A 16 mm air cylinder needs its rear end closed against 7 bar, and the piston stopped there on its rubber cushion. Measured from the tube's rear face, the bore is 17 mm wide for 4 mm, then tapers to 16 mm over the next 1.2 mm; a 17 × 1 circlip can bear 2.5 mm in. The piston's 14 mm cushion must meet the cover 12.1 mm in. Behind the cushion stand an 8.6 mm collar, a nut 8.1 mm across its corners and the rod's end, 7.1 mm in all. Air comes through a 1 mm hole in the bore's wall, 9.5 mm in, and must reach the whole piston as it starts. We make 5,000 a year, for use at 0 to 60 °C.

The air pushes the cover back with 0.7 × 201 = 141 N, which the circlip carries easily, so a round plug turned from 6061-T6 bar is enough.

Its 15.92 mm body holds a 13.2 × 1.5 O-ring in a groove with a 13.6 mm root, which squeezes the cord to 1.2 mm. The ring lies in the plain bore, ahead of the taper. A cone behind it seats in that taper and sets the depth, and a 16.9 mm rim meets the circlip with 0.1 mm of play.

The front 3.5 mm is only 14 mm in diameter. This leaves a 1 mm ring of space under the air hole and a flat face for the cushion. A pocket 9.5 mm wide and 8 mm deep takes the nut, leaving a 1.5 mm floor. With the cushion on its seat the pocket would be shut off, so a 1.5 mm cross hole lets air in under the piston's middle.

The model, in build123d:

```python
"""Rear cover. Its x runs rearward from the face that the cushion meets, 12.1 mm inside the tube's rear face."""

from build123d import *

WIDTH = 30
BORE, STROKE = 16, 15
BREAK = 0.3
SEAL_RAMP = (1.2, 0.5)  # along and across: the lead-in at each end of the bore, wider at its mouth than the seals
TUBE_L = 47
COVER_SEAT_D, COVER_SEAT_L = BORE + 2 * SEAL_RAMP[1], 4
FLANGE_L = 5
SPIGOT_D, SPIGOT_L = BORE - 0.08, 8.5
ORING_ROOT = 13.6
ORING_W = 2
SPIGOT_X = FLANGE_L + SPIGOT_L
PISTON_LAND = 1.4
PISTON_GROOVE_W = 2.5
MAGNET_SEAT_L = 3.1
CAP_T = 1.5
CUSHION_T = 1.5
NECK_X = MAGNET_SEAT_L + 2 * PISTON_LAND + PISTON_GROOVE_W
STOP_D, STOP_HOLE, STOP_HOLE_X = 14, 1.5, 2
COVER_LAND, COVER_RING_SETBACK = 1, 1.6  # the O-ring lies in the plain bore, ahead of the lead-in
COVER_RIM_D = COVER_SEAT_D - 0.1
COVER_RIM_L = 1.4
NUT_ROOM_D, NUT_ROOM_L = 9.5, 8
COVER_X = SPIGOT_X + STROKE + CAP_T + NECK_X + CUSHION_T
COVER_RIM_X = FLANGE_L + TUBE_L - COVER_SEAT_L - COVER_X
COVER_L = COVER_RIM_X + COVER_RIM_L
STOP_L = COVER_RIM_X - COVER_RING_SETBACK - ORING_W - COVER_LAND
COVER_CONE = [(COVER_RIM_X - (COVER_SEAT_D - d) / 2 * SEAL_RAMP[0] / SEAL_RAMP[1], d) for d in (SPIGOT_D, COVER_RIM_D)]
COVER_OUTSIDE = [(0, STOP_D, BREAK), (STOP_L, STOP_D), (STOP_L, SPIGOT_D, BREAK), *COVER_CONE, (COVER_L, COVER_RIM_D)]
COVER_INSIDE = [(0, NUT_ROOM_D, BREAK), (NUT_ROOM_L, NUT_ROOM_D), (NUT_ROOM_L, 0), (COVER_L, 0)]
COVER_GROOVE = (STOP_L + COVER_LAND, STOP_L + COVER_LAND + ORING_W, ORING_ROOT)


def chamfered(outline):
    """The (x, radius) corners of a turned outline. Beyond its ends lie the end faces, toward the axis."""
    ring = [(outline[0][0], 0), *outline, (outline[-1][0], 0)]
    return broken(ring)[1:-1]


def bored(outline):
    """The (x, radius) corners of a bore. Beyond its ends lie the end faces, away from the axis."""
    ring = [(outline[0][0], 2 * WIDTH), *outline, (outline[-1][0], 2 * WIDTH)]
    return broken(ring)[1:-1]


def broken(ring):
    points = []
    for k, (x, d, *size) in enumerate(ring):
        if not size:
            points.append((x, d / 2))
            continue
        along, across = size[0] if isinstance(size[0], tuple) else size * 2
        for x1, d1, *_ in (ring[k - 1], ring[k + 1]):
            points.append((x + along * ((x1 > x) - (x1 < x)), d / 2 + across * ((d1 > d) - (d1 < d))))
    return points


def half_section(outside, inside=None):
    """The sketch that is revolved about x."""
    outer = chamfered(outside)
    inner = bored(inside) if inside else [(outer[0][0], 0), (outer[-1][0], 0)]
    with BuildSketch() as sketch:
        Polygon(*inner, *outer[::-1], align=None)
    return sketch.sketch


def groove_section(groove, rim_d):
    start, end, root_d = groove
    with BuildSketch() as sketch:
        with Locations(((start + end) / 2, (root_d + rim_d) / 4)):
            Rectangle(end - start, abs(rim_d - root_d) / 2)
    return sketch.sketch


with BuildPart() as cover:
    revolve(half_section(COVER_OUTSIDE, COVER_INSIDE), Axis.X)
    revolve(groove_section(COVER_GROOVE, WIDTH), Axis.X, mode=Mode.SUBTRACT)
    with Locations(Plane((STOP_HOLE_X, -STOP_D / 2, 0), z_dir=(0, -1, 0))):
        Hole(STOP_HOLE / 2, STOP_D / 2)  # lets the air under the piston's middle

result = cover.part
```
